Couple a motor's rotor and encoder ring to a robot's shaft, in vacuum. Depths count from the bearing's inner ring (70 mm bore), which this part clamps.

- Shaft end: 70 mm diameter, to depth 3. Six M5 threads on 58 mm, first at 0°; 4 mm dowel at 30°, radius 29.
- A second shaft, up to 44 mm across, passes through the middle.
- Rotor: bore 98, depth 42 to 71. Encoder ring: bore 78, depth 97 to 105. Both are bonded.
- All must pass a 114.8 mm bore.
- A fixed stop ring, inner radius 40, reaches depth 32. Its tongue spans 14°, radii 45 to 51, depth 29 to 39. Contact is due 167° each side of mid-range, when this part's 279.5° direction lies opposite the tongue.
- Stop torque: 75 N m. Motor peak: 25 N m.
- 400 a year, two per robot; one meets a stop.

Shaft, rotor and encoder must share one axis, so their seats are turned on one piece of aluminium tube, 105 mm long. Bonding seats are 0.04 mm under the rings' bores.

At the top a recess, 3.5 mm deep, takes the 3 mm shaft end. The remaining 0.5 mm ensures that the screws clamp the bearing ring and not the shaft. The web is 8.5 mm thick, with a 46 mm hole round the inner shaft. Below it a 70 mm bore removes weight.

The stop needs 2 × (180 - 167) = 26° of lug and tongue together, so the lug spans 12°. It is left standing when a 108 mm flange is milled down from 9 to 2 mm. The lug begins at depth 33, 1 mm below the stop ring.

At 48 mm radius, 75 N m is 1,560 N. Over an 8.5 mm lever, a root 8.3 × 7 mm sees about 165 MPa before counting its 4.5 mm fillets. 6061-T6 yields near 276 MPa. Both hubs keep the lug, so one part serves both drives.

The part in CadQuery (millimetres):

```python
"""Rotor hub."""

import math
import cadquery as cq

SHOULDER_ANGLE = -122
FIT = 0.04
LOOSE = 0.2
LEAD_IN = 0.5
NIP = 0.5  # the recess is so much deeper than the shaft's end is long, so that the screws clamp the bearing ring
CLEARANCE = {3: 3.4, 4: 4.5, 5: 5.5, 6: 6.6, 8: 9}


def polar(r, angle, at=(0, 0)):
    return at[0] + r * math.cos(math.radians(angle)), at[1] + r * math.sin(math.radians(angle))


def bolt_circle(d, count, start=0, at=(0, 0)):
    return [polar(d / 2, start + 360 * k / count, at) for k in range(count)]


MIDDLE_H = 44
RING_T = 6
HOUSING_H = 66
HOUSING_Z = MIDDLE_H / 2 + RING_T
HEAD_Z = HOUSING_Z + HOUSING_H + RING_T
STATOR_Z = 14
STATOR_L = 25
ROTOR_BORE = 98
ENCODER_BORE = 78
ENCODER_T = 8
ENCODER_Z = 6
HEAD_ROOM = 11
MAIN_BEARING = (70, 100, 13)  # crossed roller bearing of both drives and the elbow
BEARING_Z = HEAD_Z + HEAD_ROOM
LUG_FLANGE_D, LUG_FLANGE_T, LUG_H, LUG_ANGLE, LUG_ROOT = 108, 2, 7, 12, 4.5
STOP_TURN = 22.5
COLLAR_D = 78
PILOT = 3
SHAFT_SCREWS = bolt_circle(58, 6)
SHAFT_DOWEL = [polar(29, 30)]
HUB_WEB, HUB_BORE = 12, 70
SPINDLE_D = 44


def chamfered(profile):
    """The corners (r, z) of a turned section; a third number chamfers that corner."""
    points = []
    for before, corner, after in zip(profile[-1:] + profile[:-1], profile, profile[1:] + profile[:1]):
        if len(corner) == 2:
            points.append(corner)
            continue
        for other in (before, after):
            share = corner[2] / math.dist(corner[:2], other[:2])
            points.append(tuple(c + (o - c) * share for c, o in zip(corner[:2], other[:2])))
    return points


def turned(profile):
    return cq.Workplane("XZ").polyline(chamfered(profile)).close().revolve(360, (0, 0, 0), (0, 1, 0))


ROTOR_Z = (HOUSING_Z + STATOR_Z - 2 - BEARING_Z, HOUSING_Z + STATOR_Z + STATOR_L + 2 - BEARING_Z)
RING_Z, RECESS_R = ENCODER_Z - BEARING_Z, (MAIN_BEARING[0] + FIT) / 2
LUG_FOOT, LUG_TURN, LUG_CORE_D = ROTOR_Z[1] + LUG_FLANGE_T, 180 - STOP_TURN - SHOULDER_ANGLE, COLLAR_D + 1  # in the middle of the range the lug lies opposite the stop's tongue
ROTOR_HUB = [(HUB_BORE / 2, RING_Z), ((ENCODER_BORE - FIT) / 2, RING_Z, LEAD_IN), ((ENCODER_BORE - FIT) / 2, RING_Z + ENCODER_T), (ENCODER_BORE / 2 + 3, RING_Z + ENCODER_T),
             (ENCODER_BORE / 2 + 3, ROTOR_Z[0]), ((ROTOR_BORE - FIT) / 2, ROTOR_Z[0], LEAD_IN), ((ROTOR_BORE - FIT) / 2, ROTOR_Z[1]), (LUG_FLANGE_D / 2, ROTOR_Z[1]), (LUG_FLANGE_D / 2, LUG_FOOT + LUG_H, LEAD_IN),
             (COLLAR_D / 2, LUG_FOOT + LUG_H), (COLLAR_D / 2, 0), (RECESS_R, 0, LEAD_IN), (RECESS_R, -PILOT - NIP), (SPINDLE_D / 2 + 1, -PILOT - NIP),
             (SPINDLE_D / 2 + 1, -HUB_WEB), (HUB_BORE / 2, -HUB_WEB)]


def lug():
    """What stays of the hub's flange above its foot."""
    inner, outer = HUB_BORE / 2, LUG_FLANGE_D / 2 + 1
    plane = cq.Workplane("XY", origin=(0, 0, LUG_FOOT))
    tongue = (
        plane.polyline([polar(inner, -LUG_ANGLE / 2), polar(outer, -LUG_ANGLE / 2),
                        polar(outer, LUG_ANGLE / 2), polar(inner, LUG_ANGLE / 2)])
        .close()
        .extrude(LUG_H)
    )
    return (
        plane.circle(LUG_CORE_D / 2)
        .extrude(LUG_H)
        .union(tongue)
        .edges("|Z").edges("<X")
        .fillet(LUG_ROOT)
        .rotate((0, 0, 0), (0, 0, 1), LUG_TURN)
    )


hub = turned(ROTOR_HUB)
hub = hub.cut(cq.Workplane("XY", origin=(0, 0, LUG_FOOT)).circle(LUG_FLANGE_D).extrude(LUG_H).cut(lug()))
for d, points in ((CLEARANCE[5], SHAFT_SCREWS), (4 + LOOSE, SHAFT_DOWEL)):
    hub = hub.cut(cq.Workplane("XY").pushPoints(points).circle(d / 2).extrude(-HUB_WEB))

result = hub
```
